This is the front ring of a centrifugal fan wheel, 355 mm across, that turns at 1350 rpm day and night in air at 0 to 40 °C. It closes the blades' channels and leads air from the eye outward.

Heights are from the upper face of the wheel's back plate. Seven backward-curved blades, moulded with that plate in PP-GF30, run from 117 to 172 mm off the axis and are 1.9 mm thick near the top. Their upper edges will be trimmed to suit your part, which fixes to them. Each blade follows an arc of 230 mm radius, centred 132 mm off the axis, and runs clockwise on its way out, seen from above. Untrimmed it is 91 mm high, with 0.6° of draft a side. The outlet between back plate and shroud is 82 mm high.

A fixed inlet ring, 253 mm outside diameter, comes down to 98 mm. Overlap it by 4 mm to limit backflow, and keep a running gap of at least 3 mm, because the motor can shift 2 mm sideways. The ring flares out above 112 mm, so stay below 110. Quantity: 1,500 a year.

Air comes down through the eye and must leave sideways, so the shroud is a flared ring with a 22 mm radius on the air's side. I mould it in PP-GF30, the material of the blades, so that the two can be welded ultrasonically.

The ring is 20 mm high. With its underside at 82 mm its lip stands at 102, which gives the 4 mm overlap. The lip's inner radius is 129.6 mm against 126.5 for the inlet ring, a gap of 3.1 mm.

Because the height stops 2 mm short of the full curve, the wall still leans about 5° at the lip and leaves the mould freely.

Seven grooves, 1 mm deep, take the blades' edges and locate the shroud before welding. Grooves of the blades' exact shape would not weld reliably: the faces would meet flat, and the melt would have nowhere to go. So each groove has an energy director, a 90° ridge 0.5 mm high along its floor, and 0.15 mm of room on each side of the blade. Per millimetre of blade the ridge gives 0.5 x 1.0 / 2 = 0.25 mm³ of melt, and the room holds 2 x 0.15 x 1 = 0.30 mm³; 0.1 mm a side would hold only 0.20. The welding fixture must centre the ring, because a shift of 0.15 mm in the grooves would bring the gap to the inlet ring below 3 mm.

Where the floor curves up towards the eye, the ridge is blunter but keeps its 0.5 mm, measured upright, so that it melts evenly. The ring sinks by that 0.5 mm in welding, and its underside then stands at 82 mm.

The wall is 3 mm thick. At the rim's 25 m/s the ring stress is about 1130 x 25² = 0.7 MPa, which is very little for this material.

CAD program (CadQuery, mm):

```python
"""Impeller shroud. Its underside lies on z = 0, which is 82 mm above the back plate's upper face."""

import math

import cadquery as cq

THICK = 1.52
THROAT_D = 250
RING_GAP = 3
WHEEL_D, SHROUD_H, SHROUD_R, SHROUD_T = 355, 20, 22, 3
BLADES, BLADE_R, BLADE_CENTRE, BLADE_ARC = 7, 230, 132, (132, 159)  # 24 degrees in, 35 out
BLADE_H, BLADE_RISE, BLADE_ROOT, DRAFT, WELD_DEPTH = 82, 9, 3.6, 0.6, 1
RIDGE_H, RIDGE_SINK, RIDGE_ARC = 0.5, 0.2, (132, 150)  # energy directors; at 150 degrees the blade's edge has ended
MELT_PLAY = 0.15  # on each side of a blade
EYE_D = THROAT_D + 2 * (THICK + RING_GAP)


def polar(radius, angle):
    return radius * math.cos(math.radians(angle)), radius * math.sin(math.radians(angle))


def bell(throat_d, outer_d, height, radius, t):
    """Flared ring: the flange lies on z = 0 and the neck rises from it."""
    throat, outer = throat_d / 2, outer_d / 2
    return (
        cq.Workplane("XZ")
        .moveTo(outer, t)
        .lineTo(outer, 0)
        .lineTo(throat + radius, 0)
        .tangentArcPoint((throat, radius), relative=False)
        .lineTo(throat, height)
        .lineTo(throat + t, height)
        .lineTo(throat + t, radius)
        .tangentArcPoint((throat + radius, t), relative=False)
        .close()
        .revolve()
    )


def floor_height(x, y):
    """Height of the grooves' floor, which follows the shroud's underside at WELD_DEPTH."""
    inward = max(EYE_D / 2 + SHROUD_R - math.hypot(x, y), 0)
    return SHROUD_R - math.sqrt((SHROUD_R - WELD_DEPTH) ** 2 - inward**2)


def make_ridge():
    """Energy director along a groove's floor, 90 degrees where that is flat; its base is sunk in the floor."""
    half = RIDGE_H + RIDGE_SINK
    sections = []
    for step in range(2 * RIDGE_ARC[0], 2 * RIDGE_ARC[1] + 1):  # every half degree
        corners = []
        for across, up in ((-half, RIDGE_SINK), (0, -RIDGE_H), (half, RIDGE_SINK)):
            x, y = polar(BLADE_R + across, step / 2)
            corners.append(cq.Vector(BLADE_CENTRE + x, y, floor_height(BLADE_CENTRE + x, y) + up))
        sides = zip(corners, corners[1:] + corners[:1])
        sections.append(cq.Wire.assembleEdges([cq.Edge.makeLine(a, b) for a, b in sides]))
    return cq.Solid.makeLoft(sections, True)


def make_groove():
    """What a blade's tip takes out of the shroud: the blade with room for melt, less the energy director."""
    start, end = BLADE_ARC
    middle = (start + end) / 2
    half = BLADE_ROOT / 2 + MELT_PLAY
    outside, inside = BLADE_R + half, BLADE_R - half
    blade = (
        cq.Workplane("XY", origin=(BLADE_CENTRE, 0, -BLADE_H))
        .moveTo(*polar(outside, start))
        .threePointArc(polar(outside, middle), polar(outside, end))
        .tangentArcPoint(polar(inside, end), relative=False)
        .threePointArc(polar(inside, middle), polar(inside, start))
        .tangentArcPoint(polar(outside, start), relative=False)
        .close()
        .extrude(BLADE_H + BLADE_RISE, taper=DRAFT)
    )
    tips = (
        cq.Workplane("XZ")
        .moveTo(WHEEL_D / 2, SHROUD_R)
        .lineTo(WHEEL_D / 2, WELD_DEPTH)
        .lineTo(EYE_D / 2 + SHROUD_R, WELD_DEPTH)
        .tangentArcPoint((EYE_D / 2 + WELD_DEPTH, SHROUD_R), relative=False)
        .close()
        .revolve()
    )
    return blade.cut(tips).cut(make_ridge())


shroud = bell(EYE_D, WHEEL_D, 2 * SHROUD_R, SHROUD_R, SHROUD_T)
shroud = shroud.cut(cq.Workplane("XY", origin=(0, 0, SHROUD_H)).circle(WHEEL_D).extrude(2 * SHROUD_R))

# grooves for the blades' tips, drawn as moulded: with energy directors and room for their melt
groove = make_groove()
for i in range(BLADES):
    shroud = shroud.cut(groove.rotate((0, 0, 0), (0, 0, 1), i * 360 / BLADES))

result = shroud
```
